Both planetary stages of a gripper drive roll inside one fixed internal gear, which passes their reaction of up to 112 mNm to an aluminium housing. Measured from the floor of its seat, a bore of 16.2 mm, the lower planets lie from 0.3 to 2.5 mm and the upper ones from 4.4 to 6.6; a washer closes the seat at 6.7. The planets have 18 teeth, module 0.3, 20°, no profile shift, 6.0 mm across the tips, and circle at a radius of 4.16 mm round suns of 9 teeth. A carrier 11.8 mm across turns between the two sets. Planets are dropped in from above; grease, 500 a year.

Suns of 9 and planets of 18 call for 9 + 2 × 18 = 45 teeth. As both stages use the same numbers, one toothing serves them, and a broach can run straight through.

The ring is turned and bored from heat-treated 42CrMo4, then broached. Its height of 6.6 mm covers both planet sets and leaves 0.1 under the washer. The bore of 13.3 mm passes the carrier with 0.75 all round. Tooth gaps reach a radius of 7.245 mm, just beyond the planets' 7.16, and 0.86 mm of wall remains outside them.

The outside is 0.02 mm over the seat, for a press fit that centres it. A short knurl at the upper end holds against turning; the force there is only 112 / 8.1 = 14 N. The lower outer edge is chamfered to enter the seat, and the upper bore edge to receive the planets.

CAD program (CadQuery, mm):

```python
"""Ring gear, drawn upside down: z = 0 is its upper end. Serves both stages. Its plain outside centres it, and a short knurl at z = 0, which is drawn smooth, takes the torque"""

import cadquery as cq
from math import acos, cos, pi, radians, sin, tan

LEAD_IN = 0.3
BACKLASH = 0.03


class Gear:
    def __init__(self, module, teeth, pressure_angle, shift=0, backlash=BACKLASH):
        self.module = module
        self.teeth = teeth
        self.pressure_angle = pressure_angle
        self.shift = shift
        self.backlash = backlash

    @property
    def pitch_r(self):
        return self.module * self.teeth / 2

    @property
    def tip_r(self):
        return self.pitch_r + self.module * (1 + self.shift)


MODULE = 0.3
PRESSURE_ANGLE = 20
SUN = Gear(MODULE, 9, PRESSURE_ANGLE, 0.4, 0)
PLANET = Gear(MODULE, 18, PRESSURE_ANGLE)
RING = Gear(MODULE, SUN.teeth + 2 * PLANET.teeth, PRESSURE_ANGLE, SUN.shift)
PRESS = 0.02
PILOT_H = 2
BEARING_TOP = PILOT_H
CARRIER_T = 1.7
OUTPUT_HUB_H = 0.2
PLANET_W = 2.2
END_PLAY = 0.1
TOOTH_LEAD_IN = 0.3
STAGE_H = CARRIER_T + PLANET_W + 2 * END_PLAY
CARRIER_TOPS = [BEARING_TOP + OUTPUT_HUB_H + CARRIER_T + stage * STAGE_H for stage in range(2)]
RING_D = 16.2
RING_BORE = 13.3
RING_Z = CARRIER_TOPS[0] - 2 * END_PLAY
WASHER_T = 0.2
PLATE_Z = CARRIER_TOPS[1] + PLANET_W + 2 * END_PLAY + WASHER_T
RING_H = PLATE_Z - WASHER_T - END_PLAY - RING_Z


def flanks(gear, root_r, tip_r, backlash):
    """Points on each involute flank in turn, anticlockwise; they bound the ring's gaps, the first of which lies on +x."""
    alpha = radians(gear.pressure_angle)
    base_r = gear.pitch_r * cos(alpha)
    thickness = gear.module * (pi / 2 + 2 * gear.shift * tan(alpha)) - backlash
    radii = [root_r + (tip_r - root_r) * k / 4 for k in range(5)]

    def point(tooth, side, r):
        roll = acos(min(base_r / r, 1))
        half = thickness / (2 * gear.pitch_r) + tan(alpha) - alpha - tan(roll) + roll
        angle = 2 * pi * tooth / gear.teeth + side * half
        return r * cos(angle), r * sin(angle)

    return [[point(tooth, side, r) for r in radii[::-side]] for tooth in range(gear.teeth) for side in (-1, 1)]


def toothed_outline(sides):
    outline = cq.Workplane("XY").moveTo(*sides[0][0])
    for side, following in zip(sides, sides[1:] + sides[:1]):
        start, end = cq.Vector(*side[-1]), cq.Vector(*following[0])
        middle = (start + end).normalized() * start.Length
        outline = outline.spline(side[1:], includeCurrent=True).threePointArc((middle.x, middle.y), following[0])
    return outline.close()


def ring_gaps():
    return flanks(RING, RING_BORE / 2, RING.tip_r + 0.25 * MODULE, -RING.backlash)


mouth = RING_BORE / 2 + TOOTH_LEAD_IN
ring = (
    cq.Workplane("XY")
    .circle((RING_D + PRESS) / 2)
    .extrude(RING_H)
    .faces(">Z")
    .edges()
    .chamfer(LEAD_IN)
    .cut(toothed_outline(ring_gaps()).extrude(RING_H))
    .cut(cq.Workplane(obj=cq.Solid.makeCone(mouth, mouth - 1, 1)))
)

result = ring
```
